- Steadies the long handwheel shaft that tilts a fire monitor by hand.
- The shaft is 12 mm stainless steel and passes through an upright 4 mm plate at 10° to the plate's normal, rising toward the wheel.
- The plate has a 20 mm hole for the shaft and a 9 mm hole 19 mm to each side of it, for M5 bolts; washers 15 mm wide and 2 mm thick keep their nuts from pulling through. The plate's place can be 2 mm out in any direction.
- The nearest other bearing is 110 mm before this one; the handwheel's rim is 213 mm beyond it.
- Someone leaning on the wheel with 100 N therefore loads it with 100 × 323 / 110 = 294 N.
- Turned seldom by hand, but also by the tilt motor, at 100 rpm, whenever the monitor is tilted under power; in spray and grit, with nobody to grease it.
- 100 a year.

With no grease and plenty of water, plastic on stainless steel is the simple answer. The bearing is cut from 8 mm acetal sheet and then drilled.

It is a rounded plate, 54 × 26, which covers the 20 mm hole behind it. The shaft's bore is 12.2 and drilled at 10°, in line with the shaft. A square-drilled hole would have to be 13.6 wide to let the sloping shaft through 8 mm, and would then touch only at its edges.

On 12 × 8 mm the 294 N make 3 MPa, which acetal carries easily at hand speed. When the motor turns the shaft, at 0.06 m/s in the bore, only the weight of wheel and shaft bears on it: about 18 N, or 0.2 MPa.

The two 5.5 mm holes are 38 apart. Because the plate's holes are 9, the bearing can be slid onto the shaft, left to find its own place, and then bolted tight. That way it never bends the shaft.

The model, in FreeCAD:

```python
"""Shaft bearing. Its face at z = 0 lies on the plate, y points up, and the handwheel is toward -z."""

import FreeCAD as App
import Part
from FreeCAD import Vector

SIDES = (1, -1)  # toward +x, toward -x
Z = Vector(0, 0, 1)
CLEAR = {3: 3.4, 4: 4.5, 5: 5.5, 6: 6.6, 8: 9, 10: 11, 12: 13.5, 20: 21}  # clearance holes for metric screws
WORM_SLOPE = 10  # degrees by which the shaft rises toward its handwheel
STUB_D = 12
STEADY_T, STEADY_W, STEADY_BOLTS = 8, 26, 38  # the tilt shaft's bearing


def drilled(at, along, d, depth):
    return Part.makeCylinder(d / 2, depth, at, along)


STEADY_SCREWS = [(s * STEADY_BOLTS / 2, 0) for s in SIDES]
STEADY_WAY = App.Rotation(Vector(1, 0, 0), WORM_SLOPE).multVec(Z)
STEADY_HOLES = [
    drilled(Z * (STEADY_T / 2) + STEADY_WAY * STEADY_T, STEADY_WAY * -1, STUB_D + 0.2, 2 * STEADY_T),
    *[drilled(Vector(x, y, STEADY_T), Z * -1, CLEAR[5], STEADY_T + 2) for x, y in STEADY_SCREWS],
]


def shaft_bearing_blank():
    r = STEADY_W / 2
    x = (STEADY_BOLTS + 16) / 2 - r
    outline = Part.Wire([
        Part.LineSegment(Vector(-x, -r, 0), Vector(x, -r, 0)).toShape(),
        Part.Arc(Vector(x, -r, 0), Vector(x + r, 0, 0), Vector(x, r, 0)).toShape(),
        Part.LineSegment(Vector(x, r, 0), Vector(-x, r, 0)).toShape(),
        Part.Arc(Vector(-x, r, 0), Vector(-x - r, 0, 0), Vector(-x, -r, 0)).toShape(),
    ])
    return Part.Face(outline).extrude(Z * STEADY_T)


bearing = shaft_bearing_blank()
for hole in STEADY_HOLES:
    bearing = bearing.cut(hole)

result = bearing
Part.show(result)
```
